- Steers chilled water to and fro across the tubes in a chiller's evaporator, and steadies the tubes. Seven stand in each shell, 400 mm apart, every second one turned over.
- Shell bore: 640 mm. Datum: its axis; y level, z upright.
- 536 copper tubes, 15.88 mm outside with a 0.7 mm wall, slide through after the baffles are in. They stand in upright columns at y = ±22 and every 18.19 mm outward to ±240, with none at ±131. In a column the pitch is 21 mm, starting at z = ±22 and ±32.5 by turns, the missing column counted; at y = ±22 there are none at z = ±106 and ±211. All lie within 298 mm of the axis.
- Two 12 mm rods at y = 0, z = ±295 carry the baffles, which are welded to them.
- Flow: 43 l/s, at up to 10 bar, with little pressure across a baffle.
- 420 a year.

Water has to pass each baffle at one side only, so the part is a disc with a segment cut away. The disc is 636 mm across, 2 mm clear of the shell all round, so that the caged set slides in.

The straight edge lies at y = 131, in the gap between columns. It cuts through no hole, and the last column keeps 10 mm of metal. The window is 0.079 m² less 116 tubes, about 0.056 m², so 43 l/s passes at some 0.8 m/s.

Plate of 4 mm S235 is enough, as the pressure on both sides is nearly equal. The outline is cut by laser. The 420 tube holes are drilled to 16.5 mm, 0.6 mm over the tube, for a clean bore where thin copper rests. Two 12.2 mm holes take the rods. Tubes that pass through the windows are held only by every second baffle, 800 mm apart.

The model, in build123d:

```python
"""Baffle."""

from math import ceil, hypot, radians, sin
from build123d import *

SHELL_D = 660
SHELL_WALL = 10
SHELL_BORE = SHELL_D - 2 * SHELL_WALL
RIB_SCREW_Z = (-211, -106, 0, 106, 211)
RIB_BOSS_D = 42
EVAP_TUBE_D = 16
EVAP_TUBE_PITCH = 21
BUNDLE_R = 298
BUNDLE_LANE = 22
BUNDLE_EDGE = 245
BAFFLE_T = 4
BAFFLE_CUT = 131
BAFFLE_HOLE = 16.5
TIE_ROD_D = 12
TIE_ROD_Z = 295
UP = (Align.CENTER, Align.CENTER, Align.MIN)
X = Vector(1, 0, 0)
CUT = Mode.SUBTRACT
BOTH = (1, -1)


def rod(d, a, b, mode=Mode.ADD):
    a, b = Vector(a), Vector(b)
    with Locations(Plane(a, z_dir=b - a)):
        Cylinder(d / 2, (b - a).length, align=UP, mode=mode)


def rod_x(d, x0, x1, y=0, z=0, mode=Mode.ADD):
    rod(d, (min(x0, x1), y, z), (max(x0, x1), y, z), mode)


def block(xs, ys, zs, mode=Mode.ADD):
    with Locations((sum(xs) / 2, sum(ys) / 2, sum(zs) / 2)):
        Box(*(abs(b - a) for a, b in (xs, ys, zs)), mode=mode)


def holes(d, mouths, way, depth, mode=CUT):
    with Locations(*[Plane(mouth, z_dir=way) for mouth in mouths]):
        Cylinder(d / 2, depth, align=UP, mode=mode)


def bundle():
    """The y and z of each tube; the column on the baffles' edge is left out, and so are the tubes beside the screws in the middle rib of the evaporator's heads."""
    step, count = EVAP_TUBE_PITCH * sin(radians(60)), ceil(BUNDLE_R / EVAP_TUBE_PITCH)
    grid = [(round(BUNDLE_LANE + column * step, 1), BUNDLE_LANE + (k + column % 2 / 2) * EVAP_TUBE_PITCH) for column in range(count) for k in range(count)]
    grid = [(y, z) for y, z in grid if min(hypot(y, z - screw) for screw in RIB_SCREW_Z) > (RIB_BOSS_D + EVAP_TUBE_D) / 2]
    return [(u * y, v * z) for y, z in grid if hypot(y, z) < BUNDLE_R and y < BUNDLE_EDGE and abs(y - BAFFLE_CUT) > step / 2 for u in BOTH for v in BOTH]


with BuildPart() as baffle:
    rod_x(SHELL_BORE - 4, 0, BAFFLE_T)
    block((0, BAFFLE_T), (BAFFLE_CUT, SHELL_D), (-SHELL_D, SHELL_D), CUT)
    holes(BAFFLE_HOLE, [(0, y, z) for y, z in bundle()], X, BAFFLE_T)
    holes(TIE_ROD_D + 0.2, [(0, 0, s * TIE_ROD_Z) for s in BOTH], X, BAFFLE_T)

result = baffle.part
```
